This part closes the rear electronics pod of a spraying drone. The battery plugs in from above through it.

- Datum: the centre of the battery socket, at the level of the pod's rim. Sizes are in mm; the second number counts aft.
- Half of the rim's outline: (82.5, -29), (82.5, -105), (118.5, -105), (118.5, -57), (136.8, -43), (115, 10.6), (76, 49), (38, 77.7). The other half mirrors it.
- M3 inserts in the pod at (±122, -67) and (±60, 65.5).
- A foam gasket, 2.4 thick, lies on the rim and works at 1.6.
- The socket is 40 × 18 and rises 24.5. Its flange ends 7.5 up. A 2 mm rubber seal goes round it under the cover.
- The battery's beak is 50 wide, with its underside 13.6 up.
- A latch stands 12.6 up. Its screws at (±6.5, 31.5) enter a metal bracket whose top is 2.5 up, and its pull must not load the cover.
- IP65, outdoors. 600 a year.

A large, thin, weatherproof lid at this quantity suits a moulding. I use ASA for sunlight, with a 2.5 mm wall, parted at the rim.

The screws stand in ears outside the gasket, so their holes cannot leak into the pod. Under each ear a 1.6 mm stop meets the pod and sets the gasket's squeeze at one third, however hard the screw is tightened.

The deck lies 12.6 mm up, where the latch needs it. Its opening leaves 0.3 mm round the socket, and the rubber seal closes that gap from below. Two bosses reach down 7.6 mm to the bracket. The latch screws therefore clamp solid plastic against metal, and the latch's pull goes into the bracket. But their 4 mm holes pierce the deck inside the gasket, where dry faces alone would let rain into the pod and miss IP65. So I bed the latch in neutral silicone: a 2 mm bead round each hole under its foot and a smear under each screw head, renewed whenever it comes off.

On both sides of the beak the deck rises to 29 mm above the rim, which stiffens it. The channel between leaves about 5 mm beside the beak at its foot.

CAD program (build123d, mm):

```python
"""Rear cover. The brief's datum, the socket's centre at the pod's rim, lies at (0, 165, 113) here; Y runs aft and Z up."""

from collections import namedtuple
from functools import cache
from math import cos, radians, tan
from build123d import *

Arm = namedtuple("Arm", "name rotor heading length height roll propeller")
Z = Vector(0, 0, 1)
SIDES = (1, -1)
CUT = Mode.SUBTRACT
DRAFT = 1
FINE_DRAFT = 0.5
SKIN = 2.5
RIB = 2
SKIN_COVE = SKIN / 2
M3_LOOSE = 4
BOSS_D = 8
CHEEK_Y = 60
CHEEK_IN = 82.5
CHEEK_OUT = 118.5
RECESS_Y = 136
REAR_TOP = 113
REAR_SPAN = (-32, 26)
CROTCH_Y = 108
REAR_FLANK, TAIL_HALF = (76, 214), 38
REAR_LUGS = [(122, 98), (60, 230.5)]
GASKET_GAP = 1.6
SKIRT_H, HUMP_TOP, HUMP_LEAN, CHANNEL_W, CHANNEL_END = 11, 142, 32, 64, 208
HUMP = [(104, 143), (102, 174), (68, 208), (32, 234)]
REAR_DECK = REAR_TOP + GASKET_GAP + SKIRT_H
PLUG_Y = 165
PLUG = (40, 18)
BEAK_END = 182
LATCH_SCREW = (6.5, 14.5)
END_ROLL = -110
ARMS = [
    Arm("front", (0, -671), -90, 407, 74, END_ROLL, -3),
    Arm("front left", (636, -358), -17, 521, 35, -10, 69),
    Arm("rear left", (636, 358), 22, 552, 81, 180, 110),
    Arm("rear", (0, 649), 90, 407, 74, END_ROLL, 3),
    Arm("rear right", (-636, 358), 158, 552, 81, 0, 72),
    Arm("front right", (-636, -358), 197, 521, 35, 190, 110),
]
STRAP_T = 2.5


def slope(angle):
    return tan(radians(angle))


def spot(place, *point):
    return (place * Pos(*point)).position


def level(z):
    return Plane.XY.offset(z)


def corners(size, centre=(0, 0)):
    return [(centre[0] + a * size[0] / 2, centre[1] + b * size[1] / 2) for a in SIDES for b in SIDES]


def both_sides(half):
    """A whole outline from its +x half."""
    return [*half, *((-x, y) for x, y in reversed(half) if x)]


def anticlockwise(points):
    area = sum(a[0] * b[1] - a[1] * b[0] for a, b in zip(points, [*points[1:], points[0]]))
    return list(points) if area > 0 else list(points)[::-1]


def inset(points, by):
    """The polygon with every side moved inward."""
    ring = [Vector(p) for p in anticlockwise(points)]
    normals = [Z.cross(b - a).normalized() for a, b in zip(ring, ring[1:] + ring[:1])]
    moved = [p + (m + n) * (by / (1 + m.dot(n))) for p, m, n in zip(ring, normals[-1:] + normals, normals)]
    return [(p.X, p.Y) for p in moved]


def outline(points, plane=Plane.XY, r=0):
    with BuildSketch(plane) as sketch:
        Polygon(*anticlockwise(points), align=None)
        if r:
            fillet(sketch.vertices(), r)
    return sketch.sketch


def oblong(size, centre=(0, 0), plane=Plane.XY, r=0):
    a, b, c, d = corners(size, centre)
    return outline([a, b, d, c], plane, r)


def between(xs, ys, plane=Plane.XY, r=0):
    return oblong((abs(xs[1] - xs[0]), abs(ys[1] - ys[0])), (sum(xs) / 2, sum(ys) / 2), plane, r)


def drafted(sketch, amount, angle, mode=Mode.ADD):
    """Extrudes a sketch, and drafts the sides so that it narrows on the way."""
    solids = []
    for face in sketch.faces():
        run = face.normal_at() * amount
        prism = Solid.extrude(face, run)
        sides = [f for f in prism.faces() if abs(f.normal_at().dot(run.normalized())) < 0.5]
        solids.append(prism.draft(sides, Plane(origin=face.center(), z_dir=run), angle))
    return add(solids, mode=mode)


def peg(at, along, d, length, taper=0):
    plane = Plane(origin=at, z_dir=along)
    return Solid.make_cone(d / 2, d / 2 - length * slope(taper), length, plane) if taper else Solid.make_cylinder(d / 2, length, plane)


def rod(at, along, d, length, taper=0, mode=Mode.ADD):
    """Adds a round boss to the piece being built, or cuts a round hole."""
    add(peg(at, along, d, length, taper), mode=mode)


def creases(part, hollow=False):
    """The edges at which two faces meet at an angle, or only the hollow ones."""
    sides = {}
    for face in part.faces():
        for edge in face.edges():
            sides.setdefault(edge, []).append(face.normal_at(edge @ 0.5))
    return [e for e, n in sides.items() if n[0].get_angle(n[-1]) > 5 and (not hollow or part.is_inside(e @ 0.5 + (n[0] - n[-1]).normalized()))]


def seat(arm):
    """Where an arm's root bears on the drafted wall of its pod."""
    reach = arm.length * cos(radians(DRAFT))
    return Pos(*arm.rotor, arm.height) * Rot(0, 0, arm.heading) * Pos(-reach, 0, 0) * Rot(0, DRAFT, 0)


def wall_point(arm, across, top, along=0):
    """A point in plan on the wall that carries an arm, at the height top."""
    p = spot(seat(arm), along, across, (top - arm.height) / cos(radians(DRAFT)))
    return p.X, p.Y


REAR_PLAN = both_sides([(CHEEK_IN, RECESS_Y), (CHEEK_IN, CHEEK_Y), (CHEEK_OUT, CHEEK_Y), (CHEEK_OUT, CROTCH_Y),
                        *(wall_point(ARMS[2], across, REAR_TOP) for across in REAR_SPAN), REAR_FLANK, (TAIL_HALF, wall_point(ARMS[3], 0, REAR_TOP)[1])])
BRACKET_TOP = REAR_TOP + STRAP_T
LATCH_SEATS = [Pos(s * LATCH_SCREW[0], BEAK_END + LATCH_SCREW[1], REAR_DECK) for s in SIDES]


def about(middle, width=RIB):
    return middle - width / 2, middle + width / 2


def rear_cover_body(wall):
    foot = REAR_TOP + GASKET_GAP
    with BuildPart() as hump:
        drafted(outline(inset(both_sides(HUMP), wall * slope(45 - HUMP_LEAN / 2)), level(REAR_DECK - wall), 16 - wall), HUMP_TOP - REAR_DECK, HUMP_LEAN)
        fillet(hump.edges().group_by(Axis.Z)[-1], 6 - wall)
        channel = between(about(0, CHANNEL_W + 2 * wall), (100, CHANNEL_END + wall), level(HUMP_TOP), 8 + wall)
        drafted(channel, -25, 8, mode=CUT)
        if wall:
            fillet([e for e in creases(hump.part) if e.center().Z > REAR_DECK], SKIN_COVE)
    with BuildPart() as body:
        drafted(outline(inset(REAR_PLAN, wall), level(foot), 4 - wall / 2), SKIRT_H - wall, 4)
        fillet(body.edges().group_by(Axis.Z)[-1], SKIN_COVE if wall else SKIN)
        add(hump.part)
        if not wall:
            fillet(creases(body.part, hollow=True), SKIN_COVE)
    return body.part


@cache
def make_rear_cover():
    with BuildPart() as part:
        add(rear_cover_body(0))
        for x, y in both_sides(REAR_LUGS):
            rod((x, y, REAR_TOP + GASKET_GAP), Z, BOSS_D + 2, SKIN, DRAFT)
            rod((x, y, REAR_TOP), Z, 6.6, GASKET_GAP)
            rod((x, y, REAR_TOP), Z, M3_LOOSE, 5, mode=CUT)
        add(rear_cover_body(SKIN), mode=CUT)
        extrude(oblong((PLUG[0] + 0.6, PLUG[1] + 0.6), (0, PLUG_Y), level(REAR_DECK), 5), -SKIN, mode=CUT)
        for place in LATCH_SEATS:  # the latch is bedded in silicone over these holes, which lie inside the gasket
            rod(spot(place, 0, 0, -SKIN), -Z, BOSS_D - 0.6, REAR_DECK - SKIN - BRACKET_TOP, DRAFT)
            rod(place.position, -Z, M3_LOOSE, REAR_DECK - BRACKET_TOP, -FINE_DRAFT, CUT)
    return part.part


result = make_rear_cover()
```
